An M12 rod pushes an idler upward to tension a vehicle's track. Its lower end needs an anchor that can swivel while the track is being set, and is then locked.

Neighbours and demands:
- two aluminium plates, each 5 mm thick, with inner faces 26 mm apart and a 16.3 mm hole in line in each
- the rod passes through midway between the plates, square to the holes' axis, and slides freely for adjustment
- a sleeve of 18 mm on the rod rests on the anchor and passes on up to 1.4 kN
- the rod's angle changes by about 12 degrees over the adjustment
- M12 flange nuts outside the plates lock it
- mud, water, vibration
- 120 a year

The anchor is a cross pin that carries its own threads, so it is C45 steel, turned in one piece and zinc-plated against the wet.

The middle is 28 mm thick and 26 mm long, and fills the gap between the plates. A 16 mm pin at each end turns in the plate's hole while the rod finds its angle. Each pin is only 3.5 mm long, shorter than the plate is thick. The flange nuts on the 16 mm long M12 ends therefore clamp the plates against the shoulders and lock the swivel. To get that far, each nut has to seat 1.5 mm from the pin's end face, which is less than one 1.75 mm pitch, and a thread cut up to a face runs out over more than that. So each thread ends in a relief groove against the pin, 3.5 mm wide and 9.4 mm in diameter, which leaves 11.3 mm of full thread for the nut.

Each pin carries 700 N, or 3.5 MPa of shear, so size is settled by the rod. Its 12.5 mm cross hole leaves nearly 8 mm on each side.

A flat is milled 11 mm from the axis, about 17 mm wide. Without it, the sleeve would rest on a curve and tilt.

The part in build123d (millimetres):

```python
"""Trunnion."""

import math
from build123d import *

CARRIER_GAP = 26
AXLE_STUB = 16
TRUNNION_D = 28
TRUNNION_PIN_D = 16
TRUNNION_PIN = 3.5
TRUNNION_FLAT = 11
ROD_BORE = 12.5
RELIEF = 3.5  # a groove where the M12 thread runs out, so that the nut reaches the plate
RELIEF_D = 9.4


def chamfered(steps):
    """A lathe contour: (diameter, z) or (diameter, z, chamfer), from one end face to the other."""
    points = []
    for k, (d, z, *c) in enumerate(steps):
        if not c:
            points.append((d, z))
            continue
        for other in (k - 1, k + 1):
            if 0 <= other < len(steps):
                run = math.hypot((steps[other][0] - d) / 2, steps[other][1] - z)
                points.append((d + (steps[other][0] - d) * abs(c[0]) / run, z + (steps[other][1] - z) * abs(c[0]) / run))
            else:
                points.append((d - 2 * c[0], z))  # on an end face; a bore's mouth has a negative chamfer
    return points


def half_section(outside, inside=None):
    """What is revolved about Z."""
    inside = chamfered(inside) if inside else [(0, outside[0][1]), (0, outside[-1][1])]
    with BuildSketch(Plane.XZ) as sketch:
        with BuildLine():
            Polyline(*[(d / 2, z) for d, z in chamfered(outside) + inside[::-1]], close=True)
        make_face()
    return sketch.sketch


TRUNNION_LENGTH = CARRIER_GAP + 2 * (TRUNNION_PIN + AXLE_STUB)
TRUNNION_END = [(12, 0, 1.2), (12, AXLE_STUB - RELIEF), (RELIEF_D, AXLE_STUB - RELIEF), (RELIEF_D, AXLE_STUB), (TRUNNION_PIN_D, AXLE_STUB, 0.5), (TRUNNION_PIN_D, AXLE_STUB + TRUNNION_PIN), (TRUNNION_D, AXLE_STUB + TRUNNION_PIN)]
TRUNNION_SHAPE = (TRUNNION_END + [(d, TRUNNION_LENGTH - z, *c) for d, z, *c in TRUNNION_END[::-1]],)

with BuildPart() as trunnion:
    revolve(half_section(*TRUNNION_SHAPE), Axis.Z)
    split(bisect_by=Plane.YZ.offset(TRUNNION_FLAT), keep=Keep.BOTTOM)
    with Locations(Plane.YZ.shift_origin((0, 0, TRUNNION_LENGTH / 2))):
        Hole(ROD_BORE / 2)

result = trunnion.part
```
